In a robot's first joint, a motor pinion drives the hollow input of a reducer through this gear. Heights are from the input's upper face.

- Pinion: 22 teeth, module 2, 20°, axis 100 mm away, teeth from −4 to +18 mm.
- Reducer input: tube 112 mm outside, 64 mm inside, with six M6 threads on a 98 mm circle. The reducer's case lies 8 mm below its face.
- A fixed tube of 60 mm diameter passes through the middle.
- A ball bearing, 80 × 100 × 10 mm, steadies the gear from above. It starts at +19 mm, where the ceiling is.
- The surrounding room is 170 mm in diameter, and greased.
- Torque 65 N m at peak; speed 825 rpm, both ways, with little backlash.
- Make 1,000 a year.

At module 2, axes 100 mm apart need 100 teeth in all, so this gear has 78. At 65 N m the tooth force is 65 / 0.078 = 830 N. On 20 mm of face the flanks see about 600 MPa, which calls for 42CrMo4, quenched and tempered. The bar is bought in that state and the teeth are hobbed last, so no quench distorts them.

The teeth run from −3 to +17 mm, inside the pinion's length at both ends. Underneath, a 112 mm recess 3 mm deep fits over the reducer's input and centres the gear. Six M6 screws sit in counterbores 7 mm deep, so their heads stay below the upper face.

A ground journal of 80.02 mm takes the bearing with a light press, and an 84 mm shoulder lifts the bearing's inner ring clear of the toothed disc. The 64 mm bore leaves 2 mm round the fixed tube.

The model, in build123d:

```python
"""Centre gear. z = 0 is the underside of the teeth, 3 mm below the upper face of the reducer's input."""

import math
from dataclasses import dataclass
from build123d import *

CUT, KEEP, HERE = Mode.SUBTRACT, Mode.INTERSECT, Location()
WAYS = {"+X": (1, 0, 0), "-X": (-1, 0, 0), "+Y": (0, 1, 0), "-Y": (0, -1, 0), "+Z": (0, 0, 1), "-Z": (0, 0, -1)}
METRIC = {3: (0.5, 3.4, 5.5, 2.5, 6.5), 4: (0.7, 4.5, 7, 3, 8), 5: (0.8, 5.5, 8.5, 4, 10), 6: (1, 6.6, 10, 5, 11),
          8: (1.25, 9, 13, 6, 15), 10: (1.5, 11, 16, 8, 18), 12: (1.75, 13.5, 18, 10, 20), 16: (2, 18, 24, 14, 33)}
CAP = "ISO4762"


def polar(r, angle, about=(0, 0)):
    return about[0] + r * math.cos(math.radians(angle)), about[1] + r * math.sin(math.radians(angle))


def ring_of(count, circle, start=0):
    return [polar(circle / 2, start + 360 * k / count) for k in range(count)]


@dataclass(frozen=True, eq=False)
class Screws:
    """A group of socket screws, in a frame whose origin lies 225 mm below the gear's. The seat lies under the heads."""
    name: str
    d: int
    length: int
    grip: float
    seat: Location
    spots: list
    kind: str = CAP

    def places(self, home=HERE):
        return [home.inverse() * self.seat * Pos(*spot) for spot in self.spots]

    @property
    def copies(self):
        return [f"{self.name}-{k + 1}" for k in range(len(self.spots))]

    @property
    def tap_drill(self):
        return round(self.d - METRIC[self.d][0], 1)

    @property
    def tap_depth(self):
        return self.length - self.grip + 2 * METRIC[self.d][0]

    @property
    def drill_depth(self):
        return self.tap_depth + 2 * METRIC[self.d][0]


LEAD_IN = 0.5
MODULE = 2
CENTRE_TEETH = 78
BACKLASH = 0.04
AT_CENTRE_GEAR = Pos(0, 0, 225)
CENTRE_GEAR_SCREWS = Screws("Centre gear screw with thread lock", 6, 20, 10, AT_CENTRE_GEAR * Pos(0, 0, 13), ring_of(6, 98))
CENTRE_GEAR = [(32, 3), (56, 3), (56, 0), (80, 0), (80, 20), (42, 20), (42, 22), (40.01, 22), (40.01, 31), (32, 31)]


def outline(corners):
    """A polygon; a third number rounds that corner."""
    with BuildSketch() as sketch:
        with BuildLine():
            Polyline(*[c[:2] for c in corners], close=True)
        make_face()
        for u, v, r in (c for c in corners if len(c) > 2 and c[2]):
            fillet(sketch.vertices().sort_by_distance((u, v, 0))[0], r)
    return sketch.sketch


def gear_outline(teeth):
    """Involute teeth of 20 degrees, the first one on +x."""
    pitch = MODULE * teeth / 2
    base, root, tip = pitch * math.cos(math.radians(20)), pitch - 1.25 * MODULE, pitch + 1.1 * MODULE

    def involute(r):
        pressure = math.acos(min(base / r, 1))
        return math.tan(pressure) - pressure

    def flank(r, side, middle=0):
        return polar(r, middle + side * math.degrees((math.pi * MODULE / 2 - BACKLASH) / (2 * pitch) + involute(pitch) - involute(r)))

    start = max(base, root)
    with BuildSketch() as sketch:
        with BuildLine(mode=Mode.PRIVATE) as tooth:
            for side in (-1, 1):
                ThreePointArc(*[flank(r, side) for r in (start, pitch, tip)])
                if start > root:
                    Line(flank(root, side), flank(start, side))
            Line(flank(tip, -1), flank(tip, 1))
            Line(flank(root, 1), flank(root, -1, 360 / teeth))
        make_face([edge.rotate(Axis.Z, 360 * k / teeth) for k in range(teeth) for edge in tooth.edges()])
    return sketch.sketch


def chamfered(section, size=LEAD_IN):
    """A half section with its square outside corners broken."""
    out = []
    for before, corner, after in zip(section[-1:] + section[:-1], section, section[1:] + section[:1]):
        a, b = Vector(*corner) - Vector(*before), Vector(*after) - Vector(*corner)
        if corner[0] and a.normalized().cross(b.normalized()).Z > 0.99:
            cut = min(size, a.length / 4, b.length / 4)
            out += [(p.X, p.Y) for p in (Vector(*corner) - a.normalized() * cut, Vector(*corner) + b.normalized() * cut)]
        else:
            out.append(corner)
    return out


SKETCH_PLANES = {"X": Plane.YZ, "Y": Plane.XZ, "Z": Plane.XY}


def each(things):
    """One thing or a list of them, as a list."""
    return things if isinstance(things, list) else [things]


def pad(sketch, axis, start, end, mode=Mode.ADD, draft=0, at=HERE):
    """Extrudes a sketch along an axis of each place. Its coordinates are (y, z) on X, (x, z) on Y and (x, y) on Z."""
    along, plane = Vector(WAYS["+" + axis]), SKETCH_PLANES[axis]
    solid = extrude(sketch, abs(end - start), taper=draft, mode=Mode.PRIVATE)
    if plane.z_dir.dot(along) * (end - start) < 0:
        solid = solid.mirror(Plane.XY)
    add([place * Pos(along * start) * plane.location * solid for place in each(at)], mode=mode)


def revolved(section, places):
    solid = revolve(Plane.XZ * outline(section), Axis.Z, mode=Mode.PRIVATE)
    return [place * solid for place in places]


def spun(section, *places, mode=Mode.ADD):
    """Revolves a half section (radius, z) about the z axis of each place."""
    add(revolved(section, places or [HERE]), mode=mode)


def clearance_holes(groups, home=HERE, sunk=0):
    holes = []
    for screws in each(groups):
        _, hole, _, _, counterbore = METRIC[screws.d]
        head = [(counterbore / 2, 0), (counterbore / 2, sunk)] if sunk else []
        holes += revolved([(0, -screws.grip), (hole / 2, -screws.grip), (hole / 2, 0), *head, (0, sunk)], screws.places(home))
    add(holes, mode=CUT)


def tapped_holes(groups, home=HERE, through=0):
    holes = []
    for screws in each(groups):
        r, core = screws.d / 2, screws.tap_drill / 2
        blind = [(0, -screws.drill_depth - 0.6 * core), (core, -screws.drill_depth), (core, -screws.tap_depth), (r, -screws.tap_depth)]
        section = [*([(0, -through), (r, -through)] if through else blind), (r, 0), (0, 0)]
        holes += revolved(section, [place * Pos(0, 0, -screws.grip) for place in screws.places(home)])
    add(holes, mode=CUT)


def turned(section, home=HERE, clear=(), sunk=0, tapped=(), through=0):
    with BuildPart() as part:
        spun(chamfered(section))
        for screws in clear:
            clearance_holes(screws, home, sunk)
        for screws in tapped:
            tapped_holes(screws, home, through)
    return part.part


with BuildPart() as part:
    add(turned(CENTRE_GEAR, AT_CENTRE_GEAR, [CENTRE_GEAR_SCREWS], 7))
    pad(gear_outline(CENTRE_TEETH), "Z", -1, 40, KEEP)

result = part.part
```
